A push rod inside a pallet truck's fork swings a roller bracket. Design the rod's front end.

From the centre of the bracket's 16 mm pin: the rod's closing plate, 40 mm wide and 20 mm high, has its face 66 mm behind. The thrust is 15.5 kN along the rod. The joint turns through about 80° each lift, and nobody will grease it. The bracket leaves a 26 mm wide slot.

Two things are close by. The fork's top passes 13 mm above the pin's centre at the highest point. At full lift the bracket's 18 mm pivot axle lies 41 mm behind the pin and 19 mm below the rod's line. Rods are set longer to level the forks, which brings the axle closer, so leave at least 7 mm there at the nominal setting.

Yearly need: 2,000.

A straight neck 15 mm high would pass the pivot axle with under 3 mm to spare. I therefore arch the underside over the axle with a 25 mm radius, which leaves about 8 mm.

The profile is flat, so it is laser cut from 25 mm S355 plate, which leaves 0.5 mm a side in the slot, and welded to the rod's closing plate. Rolled plate may come over 1 mm too thick and would then jam in the slot, so gauge it and use none over 25.5 mm. The bore is reamed to 18 mm for a PTFE-lined bush, which needs no grease. Its pressure is 15,500/(16 x 25) = 39 MPa.

The eye's outer radius is 11.5 mm, which passes 1.5 mm under the fork's top. That leaves only 2.5 mm round the bore, but the thrust bears on the neck's side of the hole.

Over the arch the neck is 12 mm deep and its middle lies 4 mm off the rod's line. Thrust gives 52 MPa and the offset 103 MPa, so 155 MPa in all, against the 345 MPa at which S355 of this thickness yields.

CAD program (OpenSCAD, mm):

```openscad
// Rod eye, lying on its side: origin on the pin's axis at one flat face, x forward, y up in the truck.

$fn = 96;

pin_d = 16;
eye_l = 66;
eye_t = 25;
eye_neck = 15;
// the eye's neck arches over the pivot axle, so that the rod can be set longer
arch_x = -43;
arch_r = 25;
arch_top = 10;
arch_depth = 12;
eye_r = 11.5;
taper_l = 20;

r = eye_neck / 2;

function polar(r, angle, x = 0, y = 0) = [x + r * cos(angle), y + r * sin(angle)];

module neck() {
    slope = atan2(arch_top - r, 10);
    fillet_x = 10 - eye_l + arch_r * tan(slope / 2);
    steps = 8;

    polygon([
        [-eye_l, -r],
        [0, -r],
        [0, arch_top],
        for (i = [0:steps]) polar(arch_r, 90 + slope * i / steps, fillet_x, arch_top - arch_r),
        [-eye_l, r]
    ]);
}

// the eye's flanks run tangentially from its round end into the neck
module eye() {
    way = acos((r - eye_r) / taper_l);

    hull() {
        circle(eye_r);
        polygon([
            polar(r, -way, -taper_l),
            polar(eye_r, -way),
            polar(eye_r, way),
            polar(r, way, -taper_l)
        ]);
    }
}

module arch() {
    translate([arch_x, arch_top - arch_depth - arch_r])
        circle(arch_r, $fn = 192);
}

module pin_hole() {
    circle(d = pin_d + 2);
}

linear_extrude(eye_t)
    difference() {
        union() {
            neck();
            eye();
        }
        arch();
        pin_hole();
    }
```
